A slim resist pump needs a carrier at its port end for two plastic tube fittings and a small valve; 800 a year. From the carrier's front face (x), the case's centre line (y) and its underside (z), the M14 fittings sit at y -1, z 42 and y -8, z 118.5, with necks 18 mm across, 1.3 long and four flats 14.2 apart, and the valve hangs from M3 screws at x 39.5, y -13 and -3, its top at z 134.5 and up to 1 mm out along x. M3 screws hold the carrier to a post at y -23.5, z 12, 56 and 104, whose 10 x 20 mm pads pass through it at z 30.5 and 81, and to struts at y 8.5, z 54 and 93; it must clear a tray at z 6, covers at y ±29 and a valve above z 129 beyond y 4, while a hand pushes 45 N sideways 34.5 mm ahead.

The fittings need an upright wall and the valve a level face, so one bent sheet does both. It is 1.5 mm aluminium 5052, laser-cut and folded once, with a lip reaching 46.5 mm back.

The sheet is thicker than the 1.3 mm necks, so the lock nuts bear on the sheet and not on the necks. The neck holes have the same four flats with 0.1 mm play a side, and stop the fittings turning.

Two slots in the lip, 5.5 x 3.4 mm, let the valve settle 1 mm either way. Notches in the edge clear the post's pads by 0.5 mm all round. Their corner radius is 0.5 mm too, since one of 1.5 mm would leave only 0.09 mm at the pads' square corners, less than the screws' 0.2 mm play. The lip is only 30 mm wide, and the wall beside it ends at z 127, below the neighbouring valve.

The hand's push gives 1.6 N m at the wall. Three screws to the post and two to the struts share it; the deflection has to be tested.

CAD program (build123d, mm):

```python
"""Port panel. Closes the port end, and carries the two bulkhead fittings and, from slots in its lip, the vent valve"""

from build123d import *

CLEAR_M3 = 3.4
WIDTH = 58
SHEET, COVER = 1.5, 1
SIDE = WIDTH / 2
SCREW_Y = 23.5
INLET = (-1, 42)
DRAIN = (-8, 118.5)
AIR_PORT_Z = {"supply": 25.5, "exhaust": 35.5, "gas": 76, "nozzle": 86}  # the post's air ports; each pad backs two
BAR_T = 6
BAR_W = 10
PAD_LENGTH = 20
PAD_Z = [(AIR_PORT_Z[low] + AIR_PORT_Z[high]) / 2 for low, high in (("supply", "exhaust"), ("gas", "nozzle"))]
PANEL_X, PANEL_GAP = COVER + BAR_T, 0.5
PANEL_SCREW_Z, PANEL_PLAY = (12, 56, 104), 0.1
STRUT_Z = (54, 93)
COLLAR = 2.5
NECK_D = 18
NECK_FLATS = 14.2
SIGHT_RUN = 22.5
TRAY_T = 4.5
TRAY_TOP = SHEET + TRAY_T
HEAD_Y = -7
BLOCK_T = 12
BACKING_T = 7
BODY_END = 15  # from an in-line valve's axis to its inlet and its outlet
PORT_Z = -9
BODY_Z = -17
BASE_T = 8
BASE_SCREW_X, BASE_SCREW_Y = 2, 5
MOUNT_RISE = PORT_Z - BODY_Z + BASE_T  # from the ports' axis to the mounting face
MOUNTING_SCREWS = [(BASE_SCREW_X, y) for y in (-BASE_SCREW_Y, BASE_SCREW_Y)]
VENT_VALVE_X = PANEL_X + SHEET + COLLAR + SIGHT_RUN + BODY_END
PANEL_TOP = DRAIN[1] + MOUNT_RISE + SHEET
LIP_X, LIP_Y, LIP_DROP, LIP_SLOT = VENT_VALVE_X + 5, 1.5, 9, 5.5  # the port panel's lip, from which the vent valve hangs
UP = (0, 0, 1)
REAR = (1, 0, 0)
ON_BASE = (Align.CENTER, Align.CENTER, Align.MIN)


def place(at, way, across=None):
    """The place of a piece whose z points along way, and its x along across."""
    return Location(Plane(origin=at, x_dir=across or (UP if abs(way[0]) > 0.5 else REAR), z_dir=way))


def folded_section(plane, corners, thickness=SHEET):
    """The sketch of a bent sheet along its middle line, with an inner radius of one thickness."""
    with BuildSketch(plane) as sketch:
        with BuildLine():
            FilletPolyline(*corners, radius=1.5 * thickness)
        trace(line_width=thickness)
    return sketch.sketch


def block(xs, ys, zs, mode=Mode.ADD):
    """A box between two values on each axis."""
    with Locations((sum(xs) / 2, sum(ys) / 2, sum(zs) / 2)):
        Box(*(abs(b - a) for a, b in (xs, ys, zs)), mode=mode)


def drill(points, way, d, depth):
    with Locations(*(place(at, way) for at in points)):
        Cylinder(d / 2, depth, align=ON_BASE, mode=Mode.SUBTRACT)


def flatted_neck(play=0):
    with BuildSketch() as sketch:
        Circle(NECK_D / 2 + play)
        Rectangle(NECK_FLATS + 2 * play, NECK_FLATS + 2 * play, mode=Mode.INTERSECT)
    return sketch.sketch


STRUTS = [(HEAD_Y + BLOCK_T + BACKING_T / 2, z) for z in STRUT_Z]
LIP_SCREWS = [(VENT_VALVE_X - PANEL_X - x, DRAIN[0] + y) for x, y in MOUNTING_SCREWS]

top, lip, neck = PANEL_TOP - SHEET / 2, LIP_X - PANEL_X, flatted_neck(PANEL_PLAY)
with BuildPart() as part:
    extrude(folded_section(Plane.XZ, [(SHEET / 2, TRAY_TOP + PANEL_GAP), (SHEET / 2, top), (lip, top)]), SIDE - PANEL_GAP, both=True)
    block((0, lip), (LIP_Y, SIDE), (PANEL_TOP - LIP_DROP, PANEL_TOP), Mode.SUBTRACT)
    drill([*((0, -SCREW_Y, z) for z in PANEL_SCREW_Z), *((0, *at) for at in STRUTS)], REAR, CLEAR_M3, SHEET)
    with BuildSketch(Plane.YZ):
        with Locations(*((-SIDE, z) for z in PAD_Z)):
            RectangleRounded(2 * (BAR_W + 2 * PANEL_GAP), PAD_LENGTH + 2 * PANEL_GAP, PANEL_GAP)  # keeps the gap at the pads' square corners
        with Locations(INLET, DRAIN):
            add(neck)
    extrude(amount=SHEET, mode=Mode.SUBTRACT)
    with BuildSketch(Plane.XY.offset(PANEL_TOP)):
        with Locations(*LIP_SCREWS):
            SlotOverall(LIP_SLOT, CLEAR_M3)
    extrude(amount=-SHEET, mode=Mode.SUBTRACT)

result = part.part
```
